Four of these carry the lid and a 20 kg payload above the electronics of an indoor robot. Take the deck's top as z = 0, on the part's own axis. The part stands there over a 6.6 mm hole, and an M6 screw from below reaches 13 mm into it. The lid's underside rests on it at z = 155, where an M4 screw from above reaches 7 mm in.

The rear two also back up the panel with the stop button. A stay, 7 mm across flats with an 8 mm long M4 stud, meets each of them at z = 120, and its end face lies 6 mm behind the axis. A blow on the button can put 200 N into it. The edge of the shell's opening passes 10 mm from the axis. All four must be interchangeable. We need 240 a year.

The stay's push sets the section, since the payload brings less than 100 N to a post. Without any help from the lid, 200 N at 120 mm gives 24 N·m at the foot. On an 18 mm bar with an M6 hole that is about 42 MPa, low for 6061-T6, and the bar stays 1 mm clear of the shell's edge.

Drawn bar needs no turning on its outside. Both ends are faced to a length of 155 mm and tapped: M4 9 mm deep at the head, M6 15 mm deep at the foot.

A stay can't seat on a round bar, so a 9 mm flat is milled 3 mm deep, which puts it 6 mm from the axis. It takes the stay's 8.1 mm corners. The M4 thread in it is 10 mm deep, and its drill point stops about 2 mm short of the far side. All four posts get the seat, so none can be fitted in the wrong place.

CAD program (build123d, mm):

```python
"""Post. The cross hole takes a panel stay; all four posts are alike."""

from functools import cache
from build123d import *

PITCH = {3: 0.5, 4: 0.7, 5: 0.8, 6: 1, 8: 1.25, 10: 1.5}
BREAK = 0.5
GASKET_GAP = 1
SHEET = 3
DECK_TOP = 236
SHELL_TOP = 390
POST_D, POST_TAPS = 18, {4: 9, 6: 15}  # head and foot
POSTS = [(side * 100, y) for y in (-13, 238) for side in (-1, 1)]
LID_UNDER = SHELL_TOP + GASKET_GAP
PANEL_Y = 317
STAY, STAY_Z, STAY_TAP, STAY_SEAT_D = (7, 70, 8), 356, 10, 9  # flats, length and stud of the stays that back the stop button
STAY_SEAT = PANEL_Y - SHEET - STAY[1] - POSTS[-1][1]  # from the post's axis
UP = (Align.CENTER, Align.CENTER, Align.MIN)


def outline(*corners, on=Plane.XY):
    """A polygon; a third number rounds its corner."""
    with BuildSketch() as sketch:
        Polygon(*(c[:2] for c in corners), align=None)
        for x, y, r in (c for c in corners if len(c) > 2):
            fillet(sketch.vertices().sort_by_distance((x, y, 0))[0], r)
    face = sketch.sketch.face()
    return on * (face if face.normal_at().Z > 0 else -face)


def half_section(*corners):
    """The section of a turned piece through corners (diameter, z); a third number chamfers its corner."""
    ring, points = [Vector(c[0] / 2, c[1]) for c in corners], []
    for k, (here, corner) in enumerate(zip(ring, corners)):
        sides = ring[k - 1], ring[(k + 1) % len(ring)]
        points += [here + (side - here).normalized() * corner[2] for side in sides] if len(corner) > 2 else [here]
    return outline(*((p.X, p.Y) for p in points), on=Plane.XZ)


def pilot_depth(d, depth):
    return depth + 3 * PITCH[d]


@cache
def tapped(d, depth):
    """A blind tapped hole down from z = 0, with its pilot hole and drill point."""
    pilot, floor = d - PITCH[d], -pilot_depth(d, depth)
    with BuildPart() as hole:
        revolve(half_section((0, 0), (d, 0), (d, -depth), (pilot, -depth), (pilot, floor), (0, floor - 0.3 * pilot)), Axis.Z)
    return hole.part


def drill(d, places, on=Plane.XY, depth=2 * SHEET):
    """Holes through a wall at the plane, in the part that is being built."""
    with Locations(*(on.location * Pos(*p) for p in places)):
        Cylinder(d / 2, 2 * depth, mode=Mode.SUBTRACT)


def tap(d, depth, places, on):
    with Locations(*(on.location * Pos(*p) for p in places)):
        add(tapped(d, depth), mode=Mode.SUBTRACT)


def facing_down(z=0):
    return Plane((0, 0, z), (1, 0, 0), (0, 0, -1))


length, seat = LID_UNDER - DECK_TOP, Plane((0, STAY_SEAT, STAY_Z - DECK_TOP), (1, 0, 0), (0, 1, 0))
with BuildPart() as post:
    Cylinder(POST_D / 2, length, align=UP)
    chamfer(post.edges().filter_by(GeomType.CIRCLE), BREAK)
    for (d, depth), end in zip(POST_TAPS.items(), (Plane.XY.offset(length), facing_down())):
        tap(d, depth, [(0, 0)], end)
    drill(STAY_SEAT_D, [(0, 0)], seat.offset(SHEET), SHEET)
    tap(4, STAY_TAP, [(0, 0)], seat)

result = post.part
```
